Screwed under a skateboard's deck, this piece holds one steering truck. Take as datum the point on the deck straight under the axle, with x toward the board's end and z toward the road. Four 4.2 x 19 screws with 8 mm heads stand at x = -40.5 and 10, y = ±20, and need 14 mm in the deck. A 3/8-24 kingpin, tilted 10 degrees toward +x, enters at x = -28, z = 19 and reaches 14.45 mm in; its jam nut, 5.6 mm high, bears there under a 25.8 mm cup and is turned by a spanner with jaws 6.9 thick that open 14.4. A plastic pivot liner, 15.1 across with an 8.5 mm straight part, a 118 degree point and a 17 mm lip, has its mouth at x = -7.4, z = 14.1, on an axis 52 degrees to the deck that rises toward the kingpin. It passes on 790 N along that axis and 750 N across. Yearly need: 40,000.

At 40,000 a year a die pays, so this is A380, die cast with 3 degrees of draft on the plate's edge. Only the two slanted holes are drilled afterwards, in a jig, and the kingpin's is tapped.

The plate is 5 thick, which leaves the screws their 14 mm in the deck, and rounded ears surround the holes. A tower carries the kingpin's thread, engaged over 1.5 diameters. Its top 2 mm taper from 14.2 to 13.4, so the spanner's jaws pass over them and have 7.6 mm of height instead of the nut's 5.6.

A boss 20 across leaves 2.5 mm round the 15 mm pivot socket. A spine ties boss to tower, and two ribs run from the tower toward the inner ears. Pockets cored from the hidden face thin the heavy places, so that they freeze with fewer pores.

CAD program (FreeCAD, mm):

```python
"""Baseplate."""

import FreeCAD as App
import Part
from FreeCAD import Vector
from math import atan2, cos, radians, sin, tan

PLATE_T, PLATE_EDGE_R, DRAFT, BLEND_R, FOOT_R = 5, 1, 3, 1.5, 1
HOLE_D, HOLE_IN, HOLE_OUT, HOLE_Y = 4.6, -40.5, 10, 20
EAR_R, WAIST_R = 6.5, 8
FLANK_IN, FLANK_OUT, BAY_ANGLE = 20, 65, 32  # slopes at which the edges leave the ears
TOWER_X, TOWER_H = -28, 19
TOWER_FOOT = ((0, 21.5), (3.5, 18.5), (7.5, 16.8))  # height over the plate, and diameter
TOWER_TIP_D, TOWER_TIP_H, TOWER_TIP_DRAFT = 14.2, 2, 1.5  # the jaws of the lock nut's 9/16 inch spanner pass over it
SPINE_FOOT_W, SPINE_TOP_W, SPINE_HIGH, SPINE_LOW = 19, 7, 13, 6.5
RIB_W, RIB_H, RIB_L, RIB_TOP_L, ROOT_Z = 5, 9.5, 16, 5.2, 4.5
PIP_D, PIP_H, PIP_X, PIP_Y, PIP_DRAFT = 4, 1, -30, 14.5, 15
SOCKET_D, SOCKET_DEPTH, DRILL_POINT = 15, 8.5, 118
POCKETS = ((-17, 0, 10, 14, 6), (6, 0, 8, 13, 5),  # x, y, length, width and depth, cored from below
           *[(-4.5, side * 8.5, 9, 6.5, 2.5) for side in (1, -1)])
POCKET_DRAFT, POCKET_R, POCKET_FLOOR_R = 12, 3, 0.6
BOSS_D, BOSS_FOOT_X, BOSS_FOOT_L, BOSS_FOOT_W = 20, -3, 30, 22.5
KINGPIN_TILT, PIVOT_ANGLE = 10, 52  # from upright, and from the deck
LOCK_NUT_H = 5.6
KINGPIN_D = 9.525
CUSHION_H = 10
SQUEEZE = 0.8  # preload, which the kingpin sets up to 1.5
CAP_T = 1.5
RING_WEB = 3
MOUTH = 28.5  # from the ring to the socket, along the steering axis
FITTED = CUSHION_H - SQUEEZE
CAP_Z = RING_WEB / 2 + FITTED  # from the ring to a cushion cup's floor
STACK = CAP_Z + CAP_T
TOWER = App.Placement(Vector(TOWER_X, 0, TOWER_H), App.Rotation(Vector(0, 1, 0), KINGPIN_TILT))
RING = TOWER * App.Placement(Vector(0, 0, LOCK_NUT_H + STACK), App.Rotation())
PIVOT = App.Placement(  # in the hanger: z up the steering axis
    Vector(0, 0, 0), App.Rotation(Vector(0, 1, 0), PIVOT_ANGLE - 90 - KINGPIN_TILT)
)
SOCKET = RING * PIVOT * App.Placement(Vector(0, 0, -MOUTH), App.Rotation())
HOLES = [(x, side * HOLE_Y) for x in (HOLE_IN, HOLE_OUT) for side in (1, -1)]


def placed(shape, placement):
    """The shape, set at the placement."""
    shape.Placement = placement
    return shape


def top_face(shape):
    """The highest level face of the shape."""
    level = [
        face for face in shape.Faces
        if isinstance(face.Surface, Part.Plane) and abs(face.Surface.Axis.z) > 0.9999
    ]
    return max(level, key=lambda face: face.CenterOfMass.z)


def plate_outline(z):
    """The outline of the drafted plate at height z."""
    inset = z * tan(radians(DRAFT))
    ear_r, waist_r = EAR_R - inset, WAIST_R + inset

    def on_ear(x, angle):
        return Vector(x + ear_r * cos(radians(angle)), HOLE_Y + ear_r * sin(radians(angle)), z)

    def flip(point):
        return Vector(point.x, -point.y, point.z)

    inner = [on_ear(HOLE_IN, angle) for angle in (90 - FLANK_IN, 135, 180 + BAY_ANGLE)]
    outer = [on_ear(HOLE_OUT, angle) for angle in (0, 45, 90 + FLANK_OUT)]
    bay = Vector(inner[2].x + inner[2].y * tan(radians(BAY_ANGLE / 2)), 0, z)

    # the flanks meet at the waist, which is rounded
    a, b = radians(FLANK_IN), radians(FLANK_OUT)
    dx, dy = outer[2].x - inner[0].x, outer[2].y - inner[0].y
    setback = waist_r * tan((a + b) / 2)
    run_in = (dx * sin(b) - dy * cos(b)) / sin(a + b) - setback
    run_out = (dx * sin(a) + dy * cos(a)) / sin(a + b) - setback
    waist_in = inner[0] + Vector(run_in * cos(a), -run_in * sin(a), 0)
    waist_out = outer[2] + Vector(-run_out * cos(b), -run_out * sin(b), 0)
    middle = (b - a) / 2
    waist = waist_in + Vector(waist_r * (sin(a) + sin(middle)), waist_r * (cos(a) - cos(middle)), 0)

    curves = [
        Part.Arc(*outer),
        Part.LineSegment(outer[2], waist_out),
        Part.Arc(waist_out, waist, waist_in),
        Part.LineSegment(waist_in, inner[0]),
        Part.Arc(*inner),
        Part.Arc(inner[2], bay, flip(inner[2])),
        Part.Arc(flip(inner[2]), flip(inner[1]), flip(inner[0])),
        Part.LineSegment(flip(inner[0]), flip(waist_in)),
        Part.Arc(flip(waist_in), flip(waist), flip(waist_out)),
        Part.LineSegment(flip(waist_out), flip(outer[2])),
        Part.Arc(flip(outer[2]), flip(outer[1]), flip(outer[0])),
        Part.LineSegment(flip(outer[0]), outer[0]),
    ]
    return Part.Wire([curve.toShape() for curve in curves])


def taper(d, depth, draft):
    """Bottom radius, top radius and height of a cone that narrows from d by the draft angle."""
    return d / 2, d / 2 - depth * tan(radians(draft)), depth


def rounded_rect(centre, length, width, r):
    """A level rectangle with rounded corners."""
    x, y = length / 2 - r, width / 2 - r
    corners = ((x, y, 0), (-x, y, 90), (-x, -y, 180), (x, -y, 270))
    arcs = [
        Part.makeCircle(r, centre + Vector(cx, cy, 0), Vector(0, 0, 1), start, start + 90)
        for cx, cy, start in corners
    ]
    edges = []
    for arc, following in zip(arcs, arcs[1:] + arcs[:1]):
        side = Part.makeLine(arc.valueAt(arc.LastParameter), following.valueAt(following.FirstParameter))
        edges += [arc, side]
    return Part.Wire(edges)


def plate_pockets():
    pockets = []
    for x, y, length, width, depth in POCKETS:
        inset = depth * tan(radians(POCKET_DRAFT))
        mouth = rounded_rect(Vector(x, y, 0), length, width, POCKET_R)
        floor = rounded_rect(Vector(x, y, depth), length - 2 * inset, width - 2 * inset, POCKET_R - inset)
        pocket = Part.makeLoft([mouth, floor], True)
        pockets.append(pocket.makeFillet(POCKET_FLOOR_R, top_face(pocket).Edges))
    return pockets


def spine_section(x, height):
    """The spine's cross-section at x, with its top corners rounded."""
    foot, top = SPINE_FOOT_W / 2, SPINE_TOP_W / 2
    slope = atan2(height - ROOT_Z, foot - top)
    setback = BLEND_R * tan(slope / 2)
    corner = [
        (top + setback * cos(slope), height - setback * sin(slope)),
        (top - setback + BLEND_R * sin(slope / 2), height - BLEND_R + BLEND_R * cos(slope / 2)),
        (top - setback, height),
    ]
    right = [Vector(x, y, z) for y, z in corner]
    left = [Vector(x, -y, z) for y, z in reversed(corner)]
    foot_left, foot_right = Vector(x, -foot, ROOT_Z), Vector(x, foot, ROOT_Z)
    curves = [
        Part.LineSegment(foot_left, foot_right),
        Part.LineSegment(foot_right, right[0]),
        Part.Arc(*right),
        Part.LineSegment(right[2], left[0]),
        Part.Arc(*left),
        Part.LineSegment(left[2], foot_left),
    ]
    return Part.Wire([curve.toShape() for curve in curves])


def slot(reach, width):
    """A slot from the origin along x, with reach between the centres of its ends."""
    r = width / 2
    curves = [
        Part.LineSegment(Vector(0, r, 0), Vector(reach, r, 0)),
        Part.Arc(Vector(reach, r, 0), Vector(reach + r, 0, 0), Vector(reach, -r, 0)),
        Part.LineSegment(Vector(reach, -r, 0), Vector(0, -r, 0)),
        Part.Arc(Vector(0, -r, 0), Vector(-r, 0, 0), Vector(0, r, 0)),
    ]
    return Part.Wire([curve.toShape() for curve in curves])


def baseplate_casting():
    """The baseplate before its socket and kingpin hole are drilled."""
    plate = Part.makeLoft([plate_outline(0), plate_outline(PLATE_T)], True, True)
    plate = plate.makeFillet(PLATE_EDGE_R, top_face(plate).Edges)

    # kingpin tower
    tip = TOWER * App.Placement(Vector(0, 0, -TOWER_TIP_H), App.Rotation())
    sections = [
        Part.Wire(Part.makeCircle(d / 2, Vector(TOWER_X, 0, PLATE_T + z)))
        for z, d in TOWER_FOOT
    ]
    sections.append(placed(Part.Wire(Part.makeCircle(TOWER_TIP_D / 2)), tip))
    plate = plate.fuse(Part.makeLoft(sections, True, False, False, 8))  # solid, smooth, open, up to degree 8
    tip_cone = Part.makeCone(*taper(TOWER_TIP_D, TOWER_TIP_H, KINGPIN_TILT + TOWER_TIP_DRAFT))
    plate = plate.fuse(placed(tip_cone, tip))

    # pivot boss
    boss_foot = Part.Ellipse(Vector(BOSS_FOOT_X, 0, PLATE_T), BOSS_FOOT_L / 2, BOSS_FOOT_W / 2)
    boss_top = placed(Part.Wire(Part.makeCircle(BOSS_D / 2)), SOCKET)
    plate = plate.fuse(Part.makeLoft([Part.Wire(boss_foot.toShape()), boss_top], True))

    # spine between them
    sections = [spine_section(TOWER_X, SPINE_HIGH), spine_section(SOCKET.Base.x, SPINE_LOW)]
    plate = plate.fuse(Part.makeLoft(sections, True))
    top = top_face(plate)
    feet = [wire for wire in top.Wires if not wire.isSame(top.OuterWire)]
    plate = plate.makeFillet(FOOT_R, [edge for foot in feet for edge in foot.Edges])

    # a rib toward each inner ear, and a pip beside it
    for side in (1, -1):
        toward_ear = App.Rotation(Vector(1, 0, 0), Vector(HOLE_IN - TOWER_X, side * HOLE_Y, 0))
        sections = [
            placed(slot(reach, width), App.Placement(Vector(TOWER_X, 0, ROOT_Z + z), toward_ear))
            for z, reach, width in ((0, RIB_L, RIB_W), (RIB_H, RIB_TOP_L, RIB_W / 2))
        ]
        rib = Part.makeLoft(sections, True)
        body = plate

        def at_rib_root(edge):
            """Whether the edge runs where the rib meets the body."""
            middle = Part.Vertex(edge.valueAt(edge.getParameterByLength(edge.Length / 2)))
            return rib.distToShape(middle)[0] < 0.01 and body.distToShape(middle)[0] < 0.01

        plate = body.fuse(rib)
        plate = plate.makeFillet(FOOT_R, [edge for edge in plate.Edges if at_rib_root(edge)])
        pip = Part.makeCone(*taper(PIP_D, PIP_H, PIP_DRAFT), Vector(PIP_X, side * PIP_Y, PLATE_T))
        plate = plate.fuse(pip)

    for x, y in HOLES:
        plate = plate.cut(Part.makeCone(*taper(HOLE_D, PLATE_T, -DRAFT), Vector(x, y, 0)))
    for pocket in plate_pockets():
        plate = plate.cut(pocket)
    return plate


def socket(d):
    """The shape of the drilled pivot socket, below its mouth."""
    point_h = SOCKET_D / 2 / tan(radians(DRILL_POINT / 2))
    profile = Part.makePolygon([
        Vector(0, 0, 0),
        Vector(d / 2, 0, 0),
        Vector(d / 2, 0, -SOCKET_DEPTH),
        Vector(0, 0, -SOCKET_DEPTH - point_h),
        Vector(0, 0, 0),
    ])
    return Part.Face(profile).revolve(Vector(0, 0, 0), Vector(0, 0, 1), 360)


plate = baseplate_casting().cut(placed(socket(SOCKET_D), SOCKET))
kingpin_hole = Part.makeCylinder(KINGPIN_D / 2, 4 * TOWER_H, Vector(0, 0, -2 * TOWER_H))
plate = plate.cut(placed(kingpin_hole, TOWER))  # tapped 3/8-24 UNF

result = plate
Part.show(result)
```
